- With a large printer stopped, the operator steps up beside its table to reach the part on it. Design that step.
- It fills a corner of the machine's bed. The datum is the corner's upper end, 490 mm above the floor, where a side beam and an outrigger meet at a right angle. Both are box tubes with corner radii of 12, and their tops are level with the tread.
- The outrigger runs 705 outward before another tube blocks the way. The side beam runs on forward.
- The table's edge passes 311 out from the side beam, 102 above the tread. Beyond it, against the outrigger, both feet need 250 x 280.
- The step's front end must not stand out past the table's edge, as people walk there.
- One foot may bring 1.5 kN anywhere.
- Chips fall on it. 20 a year.

A tread held on two sides needs stiff free edges, so I fold them down from the same sheet.

The step is laser-cut from 5 mm S235, folded, and welded to both tubes. It reaches 700 along the outrigger, 5 short of the next tube, and 715 along the side beam.

At the front it is only 305 wide, which keeps it inside the table's edge at 311. From there a slanted edge runs outward and leaves the standing room asked for.

The skirts are 70 deep, so 58 of their ends meet the flat sides of the tubes, below the 12 radii. A foot on the front corner is the worst case. Even if the front skirt carried it alone, the stress at the side beam would be 1500 x 305 / (5 x 58² / 6) = 163 N/mm², about 70% of yield.

The last 60 of the slanted skirt is bent round by 31°, so that it meets the outrigger squarely.

Chips on smooth coated steel slip underfoot. So the tread's whole top, 700 x 715 at the longest, gets an epoxy coat strewn with aluminium oxide grit, once the bed is welded and painted. Grit can't grip through loose chips, so they must still be swept off before anyone steps up.

CAD program (build123d, mm):

```python
"""Step. The origin is the tread's front end at the side beam, 715 ahead of the brief's datum and level with it.
x points outward, y back to the outrigger and z up."""

import math
from itertools import combinations
from build123d import *

THICK = 5
EDGE_BREAK = 0.3  # every cut edge is broken so before coating
RELIEF_EDGE = 10  # shorter edges lie in the reliefs of bends
BED_HALF = 895
BASE_X = (1600, 1750)
SEAT_Y = (-540, 510)
STEP_FRONT, STEP_CORNER, STEP_H = -1255, 1200, 70
LEFT = (-1, 0, 0)
BACK = (0, 1, 0)
DOWN = (0, 0, -1)


def size(span):
    return span[1] - span[0]


def outline(points, plane=Plane.XY):
    return Face(Wire.make_polygon([plane.from_local_coords(p) for p in points]))


def prism(points, span, plane=Plane.XY, mode=Mode.ADD):
    extrude(outline(points, plane.offset(span[0])), amount=size(span), dir=plane.z_dir, mode=mode)


def skin(form, *open_ways):
    """The faces of a form, without those that look these ways."""
    return [f for f in form.faces() if all(f.normal_at().dot(Vector(way)) < 0.999 for way in open_ways)]


def fold(faces, t, neighbours=()):
    """Sheet t thick behind flat faces: bent with inside radius t at their longest common edges, with an open seam at the others.
    It meets its neighbours, the faces of other sheets, edge to edge for a corner weld."""
    own, faces = len(faces), [*faces, *neighbours]
    normals, points = [f.normal_at() for f in faces], [[Vector(v) for v in f.vertices()] for f in faces]
    common = [(i, j, [p for p in points[i] if any((p - q).length < 1e-4 for q in points[j])]) for i, j in combinations(range(len(faces)), 2)]
    common = sorted((c for c in common if len(c[2]) == 2), key=lambda c: -round((c[2][1] - c[2][0]).length, 3))
    flats, family, bends = list(faces), list(range(len(faces))), []
    for i, j, (start, end) in common:
        along = (end - start).normalized()
        inward = {k: normals[k].cross(along) * math.copysign(1, normals[k].cross(along).dot(faces[k].center() - start)) for k in (i, j)}
        angle, convex, bent = normals[i].get_angle(normals[j]), inward[j].dot(normals[i]) < 0, family[i] != family[j] and j < own
        back = (convex + bent) * t * math.tan(math.radians(angle / 2)) + (0 if bent or j >= own else 0.2)
        for k in (i, j):
            flats[k] = flats[k].split(Plane(start + inward[k] * back, z_dir=inward[k]))
        if bent:
            family = [family[i] if f == family[j] else f for f in family]
            bends.append((i, j, start, end, along, inward, back, angle, convex))
    solids = [Solid.extrude(flat, normal * -t) for flat, normal in zip(flats[:own], normals)]
    bend_ends = [point for bend in bends for point in bend[2:4]]
    for i, j, start, end, along, inward, back, angle, convex in bends:
        reach = [[(Vector(v) - start).dot(along) for v in flats[k].vertices() if abs((Vector(v) - start).dot(inward[k]) - back) < 1e-4] for k in (i, j)]
        relief = [1.5 * t * (sum((p - q).length < 1e-4 for q in bend_ends) > 1) for p in (start, end)]  # where two bends meet
        reach.append([relief[0] or -math.inf, (end - start).length - relief[1] if relief[1] else math.inf])
        a, b = (start + inward[i] * back + along * s for s in (max(map(min, reach)), min(map(max, reach))))
        section = Face(Wire.make_polygon([a, b, b - normals[i] * t, a - normals[i] * t]))
        axis = Axis(a + normals[i] * (-2 * t if convex else t), normals[i].cross(normals[j]))
        solids.append(Solid.revolve(section, angle, axis))
    add(solids)


def cut_edges(face, sheet):
    """The outline and openings of one of a sheet's broad faces, without bends, their reliefs and round holes."""
    bends = sheet.faces().filter_by(GeomType.CYLINDER).edges().filter_by(GeomType.LINE)
    return face.edges().filter_by(lambda e: e.length > RELIEF_EDGE and not e.is_closed and e not in bends)


def broad_faces(sheet, t):
    return sheet.faces().filter_by(GeomType.PLANE).filter_by(lambda f: 2 * f.area > t * f.outer_wire().length)


def break_edges(sheet, t, edges=cut_edges):
    """Chamfers these edges on both sides of the sheet, t thick, that is being built. With deburred = False, the program leaves them as the laser does."""
    chamfer([edge for face in broad_faces(sheet, t) for edge in edges(face, sheet)], EDGE_BREAK)


deburred = True

wide, deep = BASE_X[0] - BED_HALF - 5, SEAT_Y[0] - STEP_FRONT
with BuildPart() as form:
    prism([(0, 0), (STEP_CORNER - BED_HALF, 0), (wide, deep - 60), (wide, deep), (0, deep)], (-STEP_H, 0))
with BuildPart() as step:  # the tread's top gets a coat with anti-slip grit after welding and painting
    fold(skin(form, LEFT, BACK, DOWN), THICK)
    if deburred:
        break_edges(step, THICK)

result = step.part
```
